The visible shell of a bench instrument: front, sloping control face, deck and a short rear strip. Hands and solvent reach all of it. 150 a year.

Datum: spindle axis, lower edge; y to the rear.
- Two 1.5 mm 304 side plates, outer faces 220 apart, are welded within it. Their edges run up at y −180.5, back at 50°, along z 238.5 and down at y 108.5.
- Rear panel: top at z 209.5.
- A round well, 198.4 outside, is welded into the deck on the axis.
- Control panel, 214 x 108, centred on the slope at y −146, z 197. It needs M3 threads at x 0 and ±102.5, 49.5 above and below centre. Parts behind it reach 97 sideways and 44.5 up and down.
- Lid hinges: M3 screws at x ±73.5 and ±103.5, z 231.5, through the rear strip into a tapped 304 bar behind it. They bring 4.3 N m.
- The bar, 217 x 20 x 3, lies against the strip's inner face from z 216.5 to 236.5. It is welded to the strip and to both side plates, and leads the lid's moment into them.

One sheet of 1.5 mm 304, laser-cut and bent three times, gives all four faces without a seam across the top, where spills land. The side plates are then welded along its edges.

The outside is 220 wide and 240 high. The rear strip ends at z 210, 0.5 above the panel.

The deck hole is 198.5, a close fit for welding the well. It leaves 10.75 of deck at each side, so the side plates must support it there.

The control window is 196 x 91, which clears the parts behind by 1 at its straight edges. The two middle M3 threads stand only 4 outside its edge, so a small ear is left round each. All six take clinch nuts in 4.2 holes, drilled after bending so that the bend's tolerance doesn't shift them.

The sheet is too large to tumble, so its outer edge gets a 0.3 chamfer by grinder.

The part in CadQuery (millimetres):

```python
"""Cabinet wrap. Front, slope, deck and hinge strip in one sheet, its outer edge broken all round. Origin: on the spindle's axis, at the lower edge."""

from math import cos, radians, sin, tan
import cadquery as cq

CLEAR = {2.5: 2.9, 3: 3.4, 4: 4.5, 5: 5.5, 6: 6.6}
CLINCH_HOLE = {3: 4.2, 4: 5.4}
CLINCH_EDGE = 4.8
WIDTH, DECK_DEPTH, CABINET_H = 220, 220, 240
SHEET, SHEET_R = 1.5, 1.5
SHEET_EDGE = 0.3
SLOPE_L, SLOPE_ANGLE = 112, 50
REAR_Y = DECK_DEPTH / 2
FRONT_Y = -DECK_DEPTH / 2 - SLOPE_L * cos(radians(SLOPE_ANGLE))
KNEE_H = CABINET_H - SLOPE_L * sin(radians(SLOPE_ANGLE))
REAR_PANEL_H = 210
WRAP_PATH = [(REAR_Y, REAR_PANEL_H), (REAR_Y, CABINET_H), (-DECK_DEPTH / 2, CABINET_H), (FRONT_Y, KNEE_H), (FRONT_Y, 0)]
WRAP_INSIDE = [
    (REAR_Y - SHEET, REAR_PANEL_H),
    (REAR_Y - SHEET, CABINET_H - SHEET),
    (-DECK_DEPTH / 2 + SHEET * tan(radians(SLOPE_ANGLE / 2)), CABINET_H - SHEET),
    (FRONT_Y + SHEET, KNEE_H - SHEET * tan(radians((90 - SLOPE_ANGLE) / 2))),
    (FRONT_Y + SHEET, 0),
]
SLOPE_WINDOW = (196, 91)
BOWL_T = 1.2
WELD_PLAY = 0.1
RING_D = 192
RING_GAP = 0.5
REGISTER_R = RING_D / 2 + RING_GAP
WELL_T = 1
BOWL_PLAY = 0.5
WELL_BORE = 2 * (REGISTER_R + BOWL_T + BOWL_PLAY)
DECK_HOLE_D = WELL_BORE + 2 * WELL_T + WELD_PLAY
HINGE_X = 88.5
LEAF_PITCH = 30
LEAF_SCREW_H = 8.5
HINGE_SCREW_X = [s * HINGE_X + u * LEAF_PITCH / 2 for s in (-1, 1) for u in (-1, 1)]
PANEL_R = 3
PANEL_SCREWS = [(x, s) for s in (-49.5, 49.5) for x in (-102.5, 0, 102.5)]

# on the slope's outer face, at its middle
SLOPE = cq.Plane(
    origin=(0, (FRONT_Y - DECK_DEPTH / 2) / 2, (KNEE_H + CABINET_H) / 2),
    xDir=(1, 0, 0),
    normal=(0, -sin(radians(SLOPE_ANGLE)), cos(radians(SLOPE_ANGLE))),
)


def edges_at(body, places):
    """The edge whose middle is nearest to each place."""
    return body.newObject([body.edges(cq.selectors.NearestToPointSelector(p)).val() for p in places])


def slope_window():
    """The opening behind the control plate, with an ear for each of its two middle nuts."""
    return (
        cq.Sketch()
        .rect(*SLOPE_WINDOW)
        .vertices()
        .fillet(PANEL_R)
        .reset()
        .push(PANEL_SCREWS)
        .circle(CLINCH_EDGE, mode="s")
        .reset()
    )


# the bent sheet
wrap = (
    cq.Workplane("YZ")
    .workplane(offset=-WIDTH / 2)
    .polyline(WRAP_PATH + WRAP_INSIDE[::-1])
    .close()
    .extrude(WIDTH)
)
wrap = edges_at(wrap, [(0, y, z) for y, z in WRAP_PATH[1:-1]]).fillet(SHEET_R + SHEET)
wrap = edges_at(wrap, [(0, y, z) for y, z in WRAP_INSIDE[1:-1]]).fillet(SHEET_R)

# the outer edge: both ends, then the flats and bends along each side
flats = [((a[0] + b[0]) / 2, (a[1] + b[1]) / 2) for a, b in zip(WRAP_PATH, WRAP_PATH[1:])]
rim = [(0, *WRAP_PATH[0]), (0, *WRAP_PATH[-1])]
rim += [(x, y, z) for x in (-WIDTH / 2, WIDTH / 2) for y, z in flats + WRAP_PATH[1:-1]]
wrap = edges_at(wrap, rim).chamfer(SHEET_EDGE)

deck_hole = cq.Workplane("XY", origin=(0, 0, CABINET_H)).circle(DECK_HOLE_D / 2).extrude(-SHEET)
window = cq.Workplane(SLOPE).placeSketch(slope_window()).extrude(2 * SHEET, both=True)
# drilled after bending
panel_holes = cq.Workplane(SLOPE).pushPoints(PANEL_SCREWS).circle(CLINCH_HOLE[3] / 2).extrude(-SHEET)
hinge_holes = (
    cq.Workplane("XZ", origin=(0, REAR_Y, CABINET_H - LEAF_SCREW_H))
    .pushPoints([(x, 0) for x in HINGE_SCREW_X])
    .circle(CLEAR[3] / 2)
    .extrude(SHEET)
)

result = wrap.cut(deck_hole).cut(window).cut(panel_holes).cut(hinge_holes)
```
